The engine at the back of a pusher drone needs a cover that smooths the fuselage's end and guides cooling air.

Datum: x forward, z up; sizes in mm. The air comes from the front.
- The fuselage ends at x −240: 102 wide, from z 211 to 294.
- Shaft axis at z 255. Its alternator cup, 41 across, lies at x −399 to −379. The propeller starts at x −412.
- The upright cylinder, 42 across, is centred on x −318. With its valve gear it stands out above z 280 and reaches back to x −349. The engine shakes a few millimetres on rubber.
- Its silencer, 18 across, stands upright over the starboard side, centred on x −286, y −31, with its underside at z 303.
- Side brackets: faces at y ±45.5, each with M3 threads at x −272, z 245 and 258.
- Cooling inlet of at least 8 cm².
- It must come off rearward with only the propeller removed.
- Oil, heat, rain. 50 a year.

The cowl continues the fuselage's sides and top but is deeper: its chin is at z 194 against 211. The crescent left open below the fuselage is a scoop of about 9 cm², so no separate duct is needed. Air leaves past the cylinder and through the open tail.

The top has a slot 50 mm wide, which gives the cylinder 4 mm on each side to shake. It runs out through the front edge, so the cowl slides on from behind. The tail opening, about 42 mm across, lies 10 mm behind the alternator cup, and the cowl only widens from there forward, so it comes off rearward without touching the cup.

The wall is 1.5 mm. At the screws it thickens inward to meet the brackets at y 45.5, and the heads sit on flats at y 49.3, so 3.8 mm is clamped.

A scooped, tapering shell with inner pads would need a split mould. Sintered PA12 makes it in one piece at 50 a year, then it is sprayed. Its temperature has to be measured on a running engine, both near the cylinder and under the silencer, which is only 12 mm above the cowl.

The model, in CadQuery:

```python
"""Cowl. Deeper than the fuselage, so that its chin is a scoop; the cylinder stands out through the slot on top."""

import math
import cadquery as cq

COWL = ((-409, 23, 232, 278, 2, 2), (-402, 28, 227, 282, 2, 2), (-385, 35, 219, 287, 2.1, 2), (-350, 43, 207, 292, 2.3, 2),
        (-310, 48, 198, 294, 2.5, 2), (-275, 50, 195, 294, 2.6, 2), (-241, 51, 194, 294, 2.7, 2))
ENGINE_X = -318
COWL_MID, COWL_SCREW_X, COWL_SCREW_ZS, BRACKET_Y, COWL_SEAT_Y = 250, -272, (245, 258), (39, 45.5), 49.3


def sin(degrees):
    return math.sin(math.radians(degrees))


def cos(degrees):
    return math.cos(math.radians(degrees))


SIDES = (1, -1)  # port, starboard


def block(x0, x1, y0, y1, z0, z1):
    """A box between limits."""
    middle = ((x0 + x1) / 2, (y0 + y1) / 2, (z0 + z1) / 2)
    return cq.Workplane("XY", origin=middle).box(abs(x1 - x0), abs(y1 - y0), abs(z1 - z0))


def row_slopes(rows):
    steps = [b[0] - a[0] for a, b in zip(rows, rows[1:])]
    rates = [[(v - u) / h for u, v in zip(a[1:], b[1:])] for a, b, h in zip(rows, rows[1:], steps)]
    return [rates[0], *([(p * k + q * h) / (h + k) for p, q in zip(a, b)] for a, b, h, k in zip(rates, rates[1:], steps, steps[1:])), rates[-1]]


def row_at(rows, x, depth=0):
    """Half width, bottom, top and the two fullnesses at x, at a depth under the surface."""
    slopes = row_slopes(rows)

    def smooth(x):
        k = min(max(sum(r[0] <= x for r in rows) - 1, 0), len(rows) - 2)
        h = rows[k + 1][0] - rows[k][0]
        t = (x - rows[k][0]) / h
        return [(1 + 2 * t) * (1 - t) ** 2 * a + t * (1 - t) ** 2 * h * p + t * t * (3 - 2 * t) * b + t * t * (t - 1) * h * q
                for a, b, p, q in zip(rows[k][1:], rows[k + 1][1:], *slopes[k:k + 2])]
    return [v + way * depth * math.hypot(1, b - a) for v, a, b, way in zip(smooth(x), smooth(x - 0.5), smooth(x + 0.5), (-1, 1, -1, 0, 0))]


def hoop(rows, x, depth, mid):
    """The section at x, widest at height mid."""
    half, bottom, top, above, below = row_at(rows, x, depth)
    edges = []
    for far, n in ((top, above), (bottom, below)):
        turns = [180 * k / 16 for k in range(17)]
        reach = [(abs(cos(t)) ** n + abs(sin(t)) ** n) ** (-1 / n) for t in turns]
        high = far - mid
        points = [cq.Vector(x, half * r * cos(t), mid + high * r * sin(t)) for t, r in zip(turns, reach)]
        ends = [cq.Vector(0, 0, up * high * math.pi / 16) for up in SIDES]
        edges.append(cq.Edge.makeSpline(points, tangents=ends, parameters=list(range(17)), scale=False))
    return cq.Wire.assembleEdges(edges)


def body(rows, x0, x1, depth=0, mid=COWL_MID, count=10):
    """A smooth solid through the sections from x0 to x1."""
    hoops = [hoop(rows, x0 + (x1 - x0) * (1 - cos(180 * k / count)) / 2, depth, mid) for k in range(count + 1)]
    return cq.Workplane(obj=cq.Solid.makeLoft(hoops))


aft, fore = COWL[0][0], COWL[-1][0]
room = body(COWL, aft - 0.5, fore + 0.5, 1.5)
for side in SIDES:
    room = room.cut(block(COWL_SCREW_X - 6, COWL_SCREW_X + 6, side * BRACKET_Y[1], side * 60, COWL_SCREW_ZS[0] - 5, COWL_SCREW_ZS[1] + 5))

cowl = (
    body(COWL, aft, fore)
    .cut(room)
    .cut(block(ENGINE_X - 40, fore + 30, -25, 25, 272, 320).edges("|Z").fillet(18))
)
screws = [(COWL_SCREW_X, z) for z in COWL_SCREW_ZS]
for side in SIDES:
    for y, d in ((40, 3.4), (COWL_SEAT_Y, 6.5)):
        cowl = cowl.cut(
            cq.Workplane("XZ", origin=(0, side * y, 0))
            .pushPoints(screws)
            .circle(d / 2)
            .extrude(-side * (60 - y))
        )

result = cowl
```
